- Carries a high-pressure water union and a tube clamp out beside a robot's turret.
- Datum: midway between two M8 threads, 24 mm apart across the bar, in a milled pad. The pad reaches 21 mm behind the datum and 29 mm in front.
- Union: centre 146 mm out, footprint 36 mm across by 70 mm along. Its two M6 screws stand 22 mm before and behind the centre, 10 mm to opposite sides (the outer one to the left, seen from the turret), and reach 7 mm below its base.
- Clamp: centre 286 mm out, 37 mm wide, two M6 screws 20 mm apart across the bar, reaching 8 mm below its base.
- Load: a fitter may lean on the clamp with 200 N.
- Wet, gritty surroundings.
- 100 a year.

It is a cantilever with threads in it. A flat bar does both jobs: 50 × 316 mm, laser-cut from 10 mm plate, then drilled and tapped in a jig.

The thickness comes from the threads. The union's and clamp's screws reach 7 and 8 mm down, so 10 mm holds them without nuts underneath.

Bending is then easy. 200 N at the clamp acts 257 mm beyond the pad's edge, which gives 51 N m on a section modulus of 50 × 10² / 6 = 833 mm³, or 62 MPa. Stainless 304 yields above 200 MPa and needs no paint in the spray. The 50 mm width leaves 6.5 mm beside the clamp. Two 9 mm holes take the M8 screws.

The model, in OpenSCAD:

```openscad
// Inlet bar. It runs out along +y from the middle of its inner end, with its underside on z = 0; the brief's datum is at y = 14.

$fn = 96;
eps = 0.01;

CLEARANCE = 9;  // ISO 273, for M8
EDGE_BREAK = 0.3;  // off the cut edges that a hand meets

INLET_BAR = [50, 316, 10];
CORNER_RADIUS = 4;
INLET_SCREWS = [[-12, 14], [12, 14]];
UNION_SCREW_D = 6;
UNION_SCREWS = [[-22, -10], [22, 10]];
INLET_UNION_Y = 160;
INLET_CLAMP_Y = 300;
TUBE_CLAMP_SCREW_D = 6;
TUBE_CLAMP_SCREWS = [[-10, 0], [10, 0]];

thickness = INLET_BAR[2];


module outline(inset = 0) {
    r = CORNER_RADIUS;
    translate([0, INLET_BAR[1] / 2])
        offset(r = r - inset)
            square([INLET_BAR[0] - 2 * r, INLET_BAR[1] - 2 * r], center = true);
}

// Chamfers the bar's cut edges on both sides; screw holes stay as cut.
module bar() {
    hull() {
        linear_extrude(thickness)
            outline(EDGE_BREAK);
        translate([0, 0, EDGE_BREAK])
            linear_extrude(thickness - 2 * EDGE_BREAK)
                outline();
    }
}

module drill(d, points) {
    for (p = points)
        translate([p[0], p[1], -eps])
            cylinder(d = d, h = thickness + 2 * eps);
}


difference() {
    bar();
    drill(CLEARANCE, INLET_SCREWS);

    // Tapped holes stand at their major diameter
    translate([0, INLET_UNION_Y, 0])
        rotate([0, 0, 90])
            drill(UNION_SCREW_D, UNION_SCREWS);
    translate([0, INLET_CLAMP_Y, 0])
        drill(TUBE_CLAMP_SCREW_D, TUBE_CLAMP_SCREWS);
}
```
